The sliding stage of a wafer load port has a bright aluminium bar along its front, standing on a 10 mm thick floor. The two front faces are flush, and the line between them shows. A trim plate near each end covers it.

Measured from the stage's centre and up from the joint:
- Cover the joint from 85 to 160 mm out, and look dark against the bar.
- The bar has M3 threads, 7.5 mm deep, at 92.5, 136.5 and 153.5 mm out, all 4.5 mm up. The other end is its mirror image.
- The floor's front has no threads. It ends 162 mm out, and a separate corner block starts at 163 mm and stays uncovered.
- The stage slides 70 mm over a fixed bar, whose top is 28 mm below the joint.
- No load beyond handling. Cleanroom, 15 to 30 °C, wiped with alcohol and water.
- 2,000 plates a year.

Only the look and three threads matter here, so a flat plate is enough: 78 x 19 mm, laser-cut from 2 mm 5052 sheet. At 2,000 a year it needs no tool of its own. Tumbling takes off the sharp edges, and grey anodising gives the dark colour without a paint film that could chip in a cleanroom.

The plate reaches 10.5 mm above the joint and 8.5 mm below it. It therefore ends 1.5 mm above the floor's underside and cannot hang into the path over the fixed bar. Its outer end stops at 161.5 mm, clear of the corner block.

All three 3.4 mm holes lie in one row, 3.5 mm above the plate's middle, because only the bar has threads for them. Their spacing is uneven, so the other end needs the mirrored pattern. Plain holes without countersinks let the same plate be turned back to front there, and one part serves both ends.

The model, in build123d:

```python
"""Dark plate. The origin is its middle, 122.5 mm out from the stage's centre and 1 mm above the joint; x points outward and y up."""

from build123d import *

SHEET_T = 2
XY = Plane.XY
CENTRE = [(0, 0)]


def level(z, x=0, y=0):
    return Plane((x, y, z))


def spots(plane, points):
    return [plane.location * Pos(*point) for point in points]


def pad(plane, outline, depth, at=CENTRE, draft=0, edge=0, mode=Mode.ADD):
    """Extrudes an outline from a plane at each point; draft narrows it, and edge rounds its far end."""
    with BuildPart(mode=Mode.PRIVATE) as feature:
        with BuildSketch():
            if isinstance(outline, list):
                Polygon(*outline, align=None)
            elif not isinstance(outline, tuple):
                Circle(outline / 2)
            elif len(outline) == 2:
                Rectangle(*outline)
            elif 2 * outline[2] >= min(outline[:2]):
                SlotOverall(max(outline[:2]), min(outline[:2]), rotation=90 * (outline[1] > outline[0]))
            else:
                RectangleRounded(*outline)
        extrude(amount=abs(depth), dir=(0, 0, 1), taper=draft)
        if edge > 0:
            fillet(feature.edges().group_by(Axis.Z)[-1], edge)
    solid = feature.part if depth > 0 else feature.part.mirror(XY)
    add([spot * solid for spot in spots(plane, at)], mode=mode)


def cut(plane, outline, depth, at=CENTRE, draft=0, edge=0):
    pad(plane, outline, depth, at, draft, edge, Mode.SUBTRACT)


CLEARANCE = {2.9: 3.3, 3: 3.4, 4: 4.5, 4.2: 4.6, 5: 5.5}
DARK_PLATE_HOLES = [(x, 3.5) for x in (-30, 14, 31)]

with BuildPart() as plate:
    pad(level(-SHEET_T / 2), (78, 19, 1), SHEET_T)
    cut(level(-SHEET_T / 2), CLEARANCE[3], SHEET_T, DARK_PLATE_HOLES)

result = plate.part
```
